A floor-standing autoclave weighing about 96 kg loaded rolls on four swivel castors, and this piece holds the two on the right, lying on the floor of a base pan made of 2 mm sheet. Measured from the middle of the cabinet, their M10 stems stand 183 mm to the right and 218 mm to the front and rear, and come 13 mm up through the pan's floor; the foot of a vessel support begins 204 mm to the right. When the lid is swung out to the right on a 10 degree slope, nearly the whole weight, 900 N, can rest on this pair, entering 55 mm in front of the middle, so weight on this side is unwelcome; we make 600 machines a year, each with one.

The pan alone would give an M10 stem little more than one turn of thread, and it would flex between the castors. A 40 x 10 mm flat bar of S235 gives the thread and, screwed to the pan, takes the bending too. It is sawn to 480 mm, drilled and tapped right through, for the stems at 436 mm centres and for two M6 screws between them, then zinc plated.

Ten millimetres of thread is 6.7 turns, and the stem's last 3 mm stand out on top. As a beam between the castors the bar has to carry 900 x 163 x 273 / 436 = 92 N m. A screw's hole leaves 34 mm of its width, so over a section modulus of 34 x 10² / 6 = 567 mm³ that is at most 162 MPa, against a yield of 235. An 8 mm bar could reach 253 MPa and stay bent. Anything thicker adds weight on the side toward which the machine tips; this bar weighs 1.5 kg.

A loose bar would not get that load. The vessel support's foot stands on the pan beside it, and the castors' shoulders bear on the pan from below, so between the stems the pan would sag away from the bar and take nearly all the bending itself. Two M6 x 12 screws from below therefore hang the pan on the bar beside the foot. Their holes are tapped right through, 10 mm in from the bar's right edge, 25 and 85 mm in front of its middle. The pan's designer is asked for two 6.6 mm holes to match, 193 mm to the right of the cabinet's middle.

The 40 mm width ends 1 mm short of the vessel support's foot, and the ends run 22 mm past the stems.

CAD program (build123d, mm):

```python
"""Right rail. The origin is the middle of its underside, 183 mm to the right of the cabinet's middle; x points to the right, y to the rear."""

from build123d import *

CASTOR_Y = 218
RAIL_W = 40
RAIL_L = 480
RIGHT_RAIL_H = 10
Z = Vector(0, 0, 1)
LOW = (Align.CENTER, Align.CENTER, Align.MIN)


def at(point, z_dir=Z, x_dir=None):
    return Plane(origin=Vector(point), x_dir=x_dir, z_dir=z_dir).location


def holes(places, d, depth=None, way=Z):
    """Drills the piece in hand from points on a face that looks along way."""
    with Locations(*[at(p, way) for p in places]):
        Cylinder(d / 2, 2 * (depth or 4), mode=Mode.SUBTRACT)


RAIL_TAPS = [(0, -CASTOR_Y, 0), (0, CASTOR_Y, 0)]
PAN_TAPS = [(10, -85, 0), (10, -25, 0)]  # M6, for the screws that hang the pan on the bar beside the vessel support's foot
high = RIGHT_RAIL_H

with BuildPart() as bar:
    Box(RAIL_W, RAIL_L, high, align=LOW)
    holes(RAIL_TAPS, 10, 16)
    holes(RAIL_TAPS, 8.5, 20)
    holes(PAN_TAPS, 6, 16)

result = bar.part
```
